Robot forearm, 120 a year, IP64. Datum: centre of the rear face, on the roll axis; x to the right seen from the front, z up.

Rear: a steel plate with a Ø100 spigot, 3 high, and ten M6 threads on Ø128, 14 deep. The elbow housing behind it has a slot on top, 6 wide, with its floor 74.5 up; a gauge key laid in it and in the neck sets the roll to zero. Front, 478 ahead: the wrist fork, with M8 threads 16 deep at (x, z) = (−82, 66), (70, 66), (−74, −36), (64, −36) and Ø6 dowels at (−50, 99), (40, 99).

Inside lie two motors, 80 square and 100 long, across the arm, with axes 23 up and 308 and 218 ahead. They hang from a 100 × 184 plate seated 94 up, centred 263 ahead at x = −7, which also brings their heat, 45 W each. Under the plate a keel, 48 × 160, reaches 19 down into the arm. Six M5 screws hold the plate, 33 to each side of its centre, in rows at 0 and 62 before and behind. The motors' 9 mm belts run forward at x = −84 and x = 70. Four cables enter through the rear.

Fitters must reach the motors' plugs underneath and both motor pulleys. The neck takes 1,500 Nm in bending. Weight counts, as it hangs at the arm's end.

A box that holds motors, belts and cables, stays light and carries off heat is best cast hollow: A356 round one sand core, then milled at the ends and openings. Most walls are 6 to 8 mm.

The neck is round, 154 mm across. The ten M6 screws can't be reached from inside, so each has a pocket in the outside, 63 mm long, into which screw and head are laid sideways. Under the pockets a ring of about Ø115 over Ø96 remains. Even without the lands between them it bears 1,500 Nm at some 20 MPa. The fork's screws have similar pockets in the flanks.

The roof opening seats the motor plate on a frame 12 mm deep, which takes its heat into the walls. A window in the belly reaches the plugs, a 34 × 30 mm port the left pulley, and a round 56 mm port the right one. A second 34 × 30 mm port, opposite the first, shows the right belt. One dowel at the front has a hole and the other a slot, so their spacing needn't be exact.

The part in build123d (millimetres):

```python
"""Forearm. The origin lies on the roll axis, 268 behind the rear face; -y points forward, and z up."""

import math
from bisect import bisect
from functools import cache
from itertools import accumulate
from typing import NamedTuple
from build123d import *

FOREARM_LENGTH = 880
PITCHES = {3: 0.5, 4: 0.7, 5: 0.8, 6: 1, 8: 1.25, 10: 1.5, 12: 1.75, 16: 2}
TAP_DRILL = {3: 2.5, 4: 3.3, 5: 4.2, 6: 5, 8: 6.8, 10: 8.5, 12: 10.2}
CLEAR = {3: 3.4, 4: 4.5, 5: 5.5, 6: 6.6, 8: 9, 10: 11, 16: 17.5}
POINT = 0.5 / math.tan(math.radians(70))  # length of a 140 degree drill point, in diameters
LEAD_IN = 0.5
PIN_SLIP, PIN_TRAVEL = 0.02, 0.4  # a dowel's slot is so much wider than the dowel, and so much longer each way
DRAFT = 1.5
SLOPE = math.tan(math.radians(DRAFT))
REBATE = 2


def facing(way, x=0, y=0, z=0):
    """A plane through a point that looks along an axis. Its u is y if it looks along x, and x otherwise."""
    normal = Vector(*[float(way[0] + "1") * (way[1] == name) for name in "XYZ"])
    return Plane((x, y, z), x_dir=(0, 1, 0) if way[1] == "X" else (1, 0, 0), z_dir=normal)


def top(z):
    return facing("+Z", z=z)


def ring(count, circle, start=0):
    """Spots on a bolt circle."""
    turns = [math.radians(start + 360 * k / count) for k in range(count)]
    return [(circle / 2 * math.cos(t), circle / 2 * math.sin(t)) for t in turns]


def corners(u, v):
    return [(u, v), (-u, v), (-u, -v), (u, -v)]


class Holes(NamedTuple):
    """Like holes in one face, whose normal points out of the piece."""
    face: Plane
    spots: list
    d: float
    depth: float
    kind: str = "plain"  # plain, tap or ream
    blind: bool = False
    sink: tuple = (0, 0)  # counterbore: diameter, depth
    cone: float = 0  # diameter of a 90 degree countersink

    @property
    def drill(self):
        return TAP_DRILL[self.d] if self.kind == "tap" else round(self.d, 1) - (0.2 if self.d < 13 else 0.25) if self.kind == "ream" else self.d

    @property
    def drilled(self):
        """Depth of the drill's full diameter."""
        return self.depth + self.blind * {"tap": 3 * PITCHES.get(self.d, 0), "ream": 1.5, "plain": 0}[self.kind]

    def from_behind(self):
        """The same through holes, seen from their other end, where they have no counterbore."""
        face = self.face.offset(-self.depth)
        return self._replace(face=Plane(face.origin, face.x_dir, -face.z_dir), spots=[(u, -v) for u, v in self.spots], sink=(0, 0))

    def seats(self):
        """Where the screws' heads bear."""
        return [self.face.location * Pos(u, v, -self.sink[1]) for u, v in self.spots]

    def threads(self):
        return [{"male": False, "d": self.d, "pitch": PITCHES[self.d], "from": [*self.face.from_local_coords((u, v, 0))],
                 "to": [*self.face.from_local_coords((u, v, -self.depth))]} for u, v in self.spots]


def tapped(face, spots, size, depth, blind=True):
    return Holes(face, spots, size, depth, "tap", blind)


def cleared(face, spots, size, depth, sink=(0, 0), cone=0):
    return Holes(face, spots, CLEAR[size], depth, sink=sink, cone=cone)


def reamed(face, spots, d, depth, blind=True):
    return Holes(face, spots, d, depth, "ream", blind)


def drill(*patterns):
    """Cuts hole patterns into the part that is being built."""
    for holes in patterns:
        r, core, (sink, sunk) = holes.d / 2, holes.drill / 2, holes.sink
        mouth = [(sink / 2, 0), (sink / 2, -sunk), (r, -sunk)] if sink else [(holes.cone / 2, 0), (r, r - holes.cone / 2)] if holes.cone else [(r, 0)]
        foot = [(core, -holes.depth), (core, -holes.drilled)] if holes.blind and holes.kind != "plain" else []
        tool = turned([(0, 0), *mouth, (r, -holes.depth), *foot, (0, -holes.drilled - holes.blind * POINT * holes.drill)])
        add([tool.moved(holes.face.location * Pos(u, v)) for u, v in holes.spots], mode=Mode.SUBTRACT)


def belt_centres(length, pitch, teeth, other_teeth):
    """How far apart a toothed belt holds its two pulleys."""
    straight = length - pitch * (teeth + other_teeth) / 2
    return round((straight + math.sqrt(straight ** 2 - 2 * (pitch * (teeth - other_teeth) / math.pi) ** 2)) / 4, 1)


def outline(points, plane=Plane.XY, radius=0):
    """A polygon, with its corners rounded."""
    with BuildSketch(plane) as sketch:
        with BuildLine():
            Polyline(*points, close=True)
        make_face()
        if radius:
            fillet(sketch.vertices(), radius)
    return sketch.sketch.faces()[0]


def oblong(u0, u1, v0, v1, plane=Plane.XY, radius=0):
    return outline([(u0, v0), (u1, v0), (u1, v1), (u0, v1)], plane, radius)


def centred(width, length, radius=0, plane=Plane.XY):
    return oblong(-width / 2, width / 2, -length / 2, length / 2, plane, radius)


def wrapped(circles, plane=Plane.XY):
    """What a taut string round circles (u, v, r) encloses; they are listed anticlockwise."""
    turns = [math.atan2(b[1] - a[1], b[0] - a[0]) - math.acos((a[2] - b[2]) / math.dist(a[:2], b[:2])) for a, b in zip(circles, circles[1:] + circles[:1])]
    rim = lambda c, t: (c[0] + c[2] * math.cos(t), c[1] + c[2] * math.sin(t))
    with BuildSketch(plane) as sketch:
        with BuildLine():
            for k, circle in enumerate(circles):
                on, off = turns[k - 1], turns[k]
                ThreePointArc(rim(circle, on), rim(circle, on + (off - on) % math.tau / 2), rim(circle, off))
                Line(rim(circle, off), rim(circles[(k + 1) % len(circles)], off))
        make_face()
    return sketch.sketch.faces()[0]


def slots(spots, width, travel, plane, along=(0, 1)):
    """Slots along a direction (u, v)."""
    du, dv = (travel * k for k in along)
    return [wrapped([(u - du, v - dv, width / 2), (u + du, v + dv, width / 2)], plane) for u, v in spots]


def pin_slots(floor, spots, d, along=(1, 0)):
    """Slots for dowels that another dowel or a spigot has placed: they fit across, and leave the distance free."""
    return slots(spots, d + PIN_SLIP, PIN_TRAVEL, floor, along)


def turned(profile, at=Plane.XY, radius=0):
    """The solid of a profile (r, z), revolved about the normal of a plane."""
    with BuildPart() as solid:
        revolve(outline(profile, Plane.XZ), Axis.Z)
        if radius:
            fillet(solid.edges().filter_by(GeomType.CIRCLE), radius)
    return solid.part.solid().moved(at.location)


def steps(*rows):
    """A stepped line (r, z) from rows (diameter, from z, to z)."""
    return [point for d, z0, z1 in rows for point in ((d / 2, z0), (d / 2, z1))]


def rod(at, *rows):
    """A stepped cylinder along the normal of a plane."""
    return turned([(0, rows[0][1]), *steps(*rows), (0, rows[-1][2])], at)


def cone(at, d, tip, height):
    """A round boss that stands on a plane."""
    return turned([(0, 0), (d / 2, 0), (tip / 2, height), (0, height)], at)


def seat(at, *rows):
    """The cutter of a stepped bore: rows (diameter, depth) from the mouth inward, each with its lead-in."""
    profile, top = [(0, 0)], 0
    for d, depth in rows:
        profile += [(d / 2 + LEAD_IN, -top), (d / 2, -top - LEAD_IN), (d / 2, -depth)]
        top = depth
    return turned([*profile, (0, -top)], at)


def prism(face, way, taper=0):
    """A face extruded along a vector."""
    with BuildPart() as solid:
        extrude(face if face.normal_at().dot(Vector(way)) > 0 else -face, Vector(way).length, taper=taper)
    return solid.part.solid()


def section(x, y0, y1, z0, z1, above, below):
    """The outline across x of a cast body, parted at z = 0. above, below: how full its halves are (2 an ellipse, 6 nearly square)."""
    y, half, edges = (y0 + y1) / 2, (y1 - y0) / 2, []
    for high, power in ((z1, above), (z0, below)):
        lean = SLOPE * abs(high) * min(power - 2, 1)
        turns = [k * math.pi / 400 for k in range(401)]
        rise = [abs(math.sin(t)) ** (2 / power) if 0 < k < 400 else 0 for k, t in enumerate(turns)]
        fine = [(x, y + (half - lean * r) * math.copysign(abs(math.cos(t)) ** (2 / power), math.cos(t)), high * r) for t, r in zip(turns, rise)]
        run = [0, *accumulate(map(math.dist, fine, fine[1:]))]
        spots = [(bisect(run, s := run[-1] * k / 16) - 1, s) for k in range(1, 16)]
        points = [fine[0], *(Vector(fine[i]) + (Vector(fine[i + 1]) - Vector(fine[i])) * ((s - run[i]) / (run[i + 1] - run[i])) for i, s in spots), fine[-1]]
        ways = [Vector(0, -SLOPE * abs(high), way * high).normalized() * (run[-1] / 16) for way in (1, -1)]
        edges.append(Edge.make_spline(points, ways, parameters=list(range(17)), scale=False))
    return Wire(edges)


def flowing(rows, at, count=20):
    """A smooth body along x of a plane through rows (x, y0, y1, z0, z1, above, below); its sections never overshoot the rows."""
    spans = [b[0] - a[0] for a, b in zip(rows, rows[1:])]
    rates = [[(v - u) / h for u, v in zip(a, b)] for a, b, h in zip(rows, rows[1:], spans)]
    slopes = [rates[0], *([2 * p * q / (p + q) if p * q > 0 else 0 for p, q in zip(a, b)] for a, b in zip(rates, rates[1:])), rates[-1]]
    sections = []
    for i in range(count):
        x = rows[0][0] + i * sum(spans) / (count - 1)
        k = min(bisect([row[0] for row in rows], x), len(spans)) - 1
        t, h = (x - rows[k][0]) / spans[k], spans[k]
        sizes = [(1 + 2 * t) * (1 - t) ** 2 * a + t * (1 - t) ** 2 * h * p + t * t * (3 - 2 * t) * b + t * t * (t - 1) * h * q
                 for a, b, p, q in zip(rows[k], rows[k + 1], slopes[k], slopes[k + 1])]
        sections.append(at * section(*sizes))
    return Solid.make_loft(sections)


FORWARD = Plane((0, 0, 0), x_dir=(0, -1, 0), z_dir=(0, 0, 1))  # rows: forward, x from, x to, z from, z to
ZERO_SLOT, ZERO_FLOOR = 6, 74.5  # the neck's slot: its width, and its floor's height over the roll axis. A gauge key lies in it and in the elbow housing's slot when the roll is at zero


def zero_slot(y0, y1, z):
    return oblong(-ZERO_SLOT / 2, ZERO_SLOT / 2, y0, y1, top(z), ZERO_SLOT / 2 - 0.4)


NECK_Y, FORK_Y, NECK_PILOT = -268, -746, 100
FOREARM_ROWS = [(-NECK_Y, -77, 77, -77, 77, 2, 2), (320, -77, 77, -76, 77, 2, 2), (365, -82, 81, -76, 81, 2.2, 2.1), (420, -98, 89, -75, 93, 3.3, 2.5),
                (490, -106, 92, -69, 98, 4.1, 3), (540, -110, 92, -63.5, 97, 4.2, 3.3), (600, -110, 92, -58, 96, 4.3, 3.6),
                (670, -106, 92, -55, 101, 4.7, 3.8), (715, -104, 93, -53, 111, 5.6, 3.8), (-FORK_Y, -104, 93, -53, 114, 6, 3.8)]
FOREARM_ROOM = [(-NECK_Y - 1, -47, 47, -47, 47, 2, 2), (350, -48, 48, -48, 48, 2, 2), (420, -70, 66, -62, 80, 2.6, 2.4), (490, -99, 85, -60, 90, 3.9, 3), (540, -104, 85, -55.5, 89.5, 4.1, 3.3),
                (600, -104, 85, -50, 89, 4.3, 3.6), (670, -98.5, 85, -47, 93, 4.7, 3.8), (-FORK_Y + 1, -98.5, 85, -44, 102, 5.5, 3.8)]
NECK_POCKETS, NECK_CIRCLE, NECK_POCKET = [18 + 36 * k for k in range(10)], 128, (-291, -354, 18, 57.5)  # from, to, width, floor
NECK_SPOTS = ring(10, NECK_CIRCLE, 18)
FORK_SPOTS, FORK_DOWELS, FORK_SEAT = [(-82, 66), (70, 66), (-74, -36), (64, -36)], [(-50, 99), (40, 99)], -724  # (x, z)
FORK_PIN_DEPTH = 10
FORK_SLOT = pin_slots(facing("-Y", y=FORK_Y + FORK_PIN_DEPTH), FORK_DOWELS[1:], 6)[0]
SIDE_POCKETS = {-1: [(FORK_SEAT, -668, 53, 91, -75), (FORK_SEAT, -700, -48, -24, -66), (-416, -380, 8, 42, -80), (-416, -384, -42, -12, -72)],
                1: [(FORK_SEAT, -668, 53, 91, 62), (FORK_SEAT, -700, -48, -24, 56), (-416, -380, 8, 42, 75), (-416, -384, -42, -12, 68)]}  # y, y, z, z, floor
POCKET_WALL = 5.5  # between the lower screw pockets and the room
SCOOPS, SCOOP_Z, SCOOP_R = {-1: -92, 1: 82}, -57, 38
COVER_TILT, COVER_W, COVER_L, COVER_BOSS = 7.5, 100, 184, 14
COVER_SEAT = facing("-Z", y=-512, z=-66).rotated((-COVER_TILT, 0, 0))
COVER_SPOTS = corners(COVER_W / 2 - 7, COVER_L / 2 - 7)
COVER_RIM = 3
FOAM_CORNER = 24
GRIP_V, GRIP_BOSS, GRIP_SPOTS = -72, 18, [(-24, 0), (24, 0)]  # the wrist cables' clamp stands behind the window
BELT_PITCH, PULLEY_TEETH, BELTS, MOTOR_X, MOTOR_Z = 5, (24, 20), {-1: 720, 1: 900}, {-1: -54.5, 1: 40.5}, 23  # HTD 5M: at the wrist, at the motor
CENTRES = {side: belt_centres(length, BELT_PITCH, *PULLEY_TEETH) for side, length in BELTS.items()}
MOTOR_Y = {side: math.sqrt(centres ** 2 - MOTOR_Z ** 2) - FOREARM_LENGTH for side, centres in CENTRES.items()}
ROOF_SEAT = facing("+Z", (MOTOR_X[-1] + MOTOR_X[1]) / 2, round((MOTOR_Y[-1] + MOTOR_Y[1]) / 2), 94)  # of the motor plate
ROOF_BOSS, KEEL_W, KEEL_L, ROOF_SPOTS = 12, 48, 160, [(u, v) for u in (-33, 33) for v in (-62, 0, 62)]
HANGER_BAY = (-46, 53, -520, -437, 81)  # room for the rear hanger: x, x, y, y, top
OVAL_L, OVAL_W, OVAL_BOSS, OVAL_PORT, OVAL_SPOTS = 76, 38, 7, (34, 30, 8), [(-22.5, 0), (22.5, 0)]
OVAL_SEATS = {-1: facing("-X", -108, -576, 6), 1: facing("+X", 90, -576, 6)}
HATCH_D, HATCH_PORT, HATCH_SPOTS, HATCH_SEAT = 76, 56, ring(4, 66, 45), facing("+X", 88, round(MOTOR_Y[1]), MOTOR_Z)
FOREARM_HOLES = dict(
    neck=cleared(facing("+Y", y=NECK_Y), NECK_SPOTS, 6, NECK_Y - NECK_POCKET[0]),
    fork=cleared(facing("-Y", y=FORK_Y), FORK_SPOTS, 8, FORK_SEAT - FORK_Y),
    dowel=reamed(facing("-Y", y=FORK_Y), FORK_DOWELS[:1], 6, FORK_PIN_DEPTH),
    cover=tapped(COVER_SEAT, COVER_SPOTS, 4, 9),
    grip=cleared(COVER_SEAT, [(u, v + GRIP_V) for u, v in GRIP_SPOTS], 4, GRIP_BOSS, sink=(8, 4.5)),
    roof=tapped(ROOF_SEAT, ROOF_SPOTS, 5, ROOF_BOSS, blind=False),
    near=tapped(OVAL_SEATS[-1], OVAL_SPOTS, 4, OVAL_BOSS, blind=False),
    far=tapped(OVAL_SEATS[1], OVAL_SPOTS, 4, OVAL_BOSS, blind=False),
    hatch=tapped(HATCH_SEAT, HATCH_SPOTS, 4, 13, blind=False))


def neck_pocket(angle):
    """The plane of a screw pocket's floor; its v runs rearward."""
    out = Vector(math.cos(math.radians(angle)), 0, math.sin(math.radians(angle)))
    return Plane(out * NECK_POCKET[3], x_dir=Vector(0, 1, 0).cross(out), z_dir=out)


def neck_pocket_outline(plane):
    rear, front, width, _ = NECK_POCKET
    return wrapped([(width / 2 - 3.5, rear - 3.5, 3.5), (3.5 - width / 2, rear - 3.5, 3.5), (0, front + width / 2, width / 2)], plane)


def side_pocket_outline(y0, y1, z0, z1, floor):
    """Square at the front, where a screw's head may bear, and round at the rear."""
    r = (z1 - z0) / 2
    return wrapped([(y0 + 5.5, z1 - 5.5, 5.5), (y0 + 5.5, z0 + 5.5, 5.5), (y1 - r, z0 + r, r)], facing("+X", floor))


def oval(plane, grow=0):
    return centred(OVAL_L + 2 * grow, OVAL_W + 2 * grow, 12 + grow, plane)


def cover_outline(plane, grow=0):
    return centred(COVER_W + 2 * grow, COVER_L + 2 * grow, 6 + grow, plane)


def foam_outline(plane, grow=0):
    return centred(COVER_W + 2 * (grow - COVER_RIM), COVER_L + 2 * (grow - COVER_RIM), FOAM_CORNER + grow, plane)


def belly_window(plane):
    return oblong(15 - COVER_W / 2, COVER_W / 2 - 15, GRIP_V + 14, COVER_L / 2 - 11, plane, 12)


def keel_outline(plane, grow=0):
    return centred(KEEL_W + 2 * grow, KEEL_L + 2 * grow, 8 + grow, plane)


def forearm_zero_slot():
    return zero_slot(NECK_POCKET[0] - 8, NECK_Y + 8, ZERO_FLOOR)


def scoop(side, grow=0):
    """The dish in a lower corner, by which a screw of the fork goes in."""
    r, front = SCOOP_R + grow, FORK_SEAT + 2 - 6 * grow
    with BuildPart() as dish:
        with BuildSketch(Plane.XY.offset(SCOOP_Z)):
            with BuildLine():
                Polyline((0, -695 + r), (0, front), (r, front + 1), (r, -695))
                RadiusArc((r, -695), (0, -695 + r), -r)
            make_face()
        revolve(axis=Axis((0, 0, SCOOP_Z), (0, 1, 0)))
    return dish.part.moved(Pos(SCOOPS[side], 0, 0))


@cache
def forearm_body():
    with BuildPart() as body:
        add(flowing(FOREARM_ROWS, FORWARD, 24))
        add([scoop(side) for side in SCOOPS], mode=Mode.SUBTRACT)
        add(prism(cover_outline(COVER_SEAT.offset(-22), 3), COVER_SEAT.z_dir * 22, 9))
        add(prism(cover_outline(ROOF_SEAT.offset(-ROOF_BOSS), 6), (0, 0, ROOF_BOSS + 3), 9))
        add(cone(HATCH_SEAT.rotated((0, -DRAFT, 0)).offset(-8), HATCH_D + 16, HATCH_D + 3, 10.5))
    return body.part


@cache
def forearm_room():
    with BuildPart() as room:
        add(flowing(FOREARM_ROOM, FORWARD, 18))
        add(prism(oblong(*HANGER_BAY[:4], radius=4), (0, 0, HANGER_BAY[4])))
        for side, pockets in SIDE_POCKETS.items():  # a boss behind each screw pocket
            _, rear, low, high, floor = pockets[0]
            add(prism(oblong(FORK_Y - 20, rear + 7, low - 5, high + 40, facing("+X", floor - side * 4), 10), (side * 50, 0, 0)), mode=Mode.SUBTRACT)
            _, rear, low, high, floor = pockets[1]
            add(prism(oblong(FORK_Y - 20, rear + POCKET_WALL, low - 20, high + POCKET_WALL, facing("+X", floor - side * POCKET_WALL), 10), (side * 50, 0, 0)), mode=Mode.SUBTRACT)
            add(scoop(side, 5), mode=Mode.SUBTRACT)
            add([cone(OVAL_SEATS[side].shift_origin(OVAL_SEATS[side].from_local_coords(spot)).offset(-OVAL_BOSS), 10, 22, 6) for spot in OVAL_SPOTS], mode=Mode.SUBTRACT)
        add(rod(HATCH_SEAT, (HATCH_D + 8, -OVAL_BOSS, 10)), mode=Mode.SUBTRACT)
        add(prism(oblong(-80, 70, FORK_Y - 20, FORK_SEAT + 4, Plane.XY.offset(88), 6), (0, 0, 20)), mode=Mode.SUBTRACT)
        add(prism(cover_outline(COVER_SEAT.offset(-COVER_BOSS), 2), COVER_SEAT.z_dir * 20), mode=Mode.SUBTRACT)
        add(prism(oblong(-36, 36, GRIP_V - 10, GRIP_V + 10, COVER_SEAT.offset(-GRIP_BOSS), 5), COVER_SEAT.z_dir * 10), mode=Mode.SUBTRACT)
        add(prism(cover_outline(ROOF_SEAT.offset(-ROOF_BOSS), 6), (0, 0, 30)), mode=Mode.SUBTRACT)
    return room.part


with BuildPart() as forearm:
    add(forearm_body())
    add(forearm_room(), mode=Mode.SUBTRACT)
    add(seat(facing("+Y", y=NECK_Y), (NECK_PILOT, 5)), mode=Mode.SUBTRACT)
    extrude([neck_pocket_outline(neck_pocket(angle)) for angle in NECK_POCKETS], 32, mode=Mode.SUBTRACT)
    for side, pockets in SIDE_POCKETS.items():
        add([prism(side_pocket_outline(*pocket), (side * 50, 0, 0)) for pocket in pockets], mode=Mode.SUBTRACT)
        extrude(oval(OVAL_SEATS[side], 0.4), 6, mode=Mode.SUBTRACT)
        extrude(centred(*OVAL_PORT, OVAL_SEATS[side]), -OVAL_BOSS - 2, mode=Mode.SUBTRACT)
    add(rod(HATCH_SEAT, (HATCH_PORT, -2 * OVAL_BOSS, 0), (HATCH_D + 1, 0, 6)), mode=Mode.SUBTRACT)
    extrude(cover_outline(COVER_SEAT, 0.5), 12, mode=Mode.SUBTRACT)
    extrude(foam_outline(COVER_SEAT, 0.3), -REBATE, mode=Mode.SUBTRACT)
    extrude(belly_window(COVER_SEAT), -COVER_BOSS - 10, mode=Mode.SUBTRACT)
    extrude([cover_outline(ROOF_SEAT, 0.1), forearm_zero_slot()], 20, mode=Mode.SUBTRACT)
    extrude(keel_outline(ROOF_SEAT, 0.5), -ROOF_BOSS - 1, mode=Mode.SUBTRACT)
    extrude(FORK_SLOT, FORK_PIN_DEPTH, mode=Mode.SUBTRACT)
    drill(*FOREARM_HOLES.values())

result = forearm.part
```
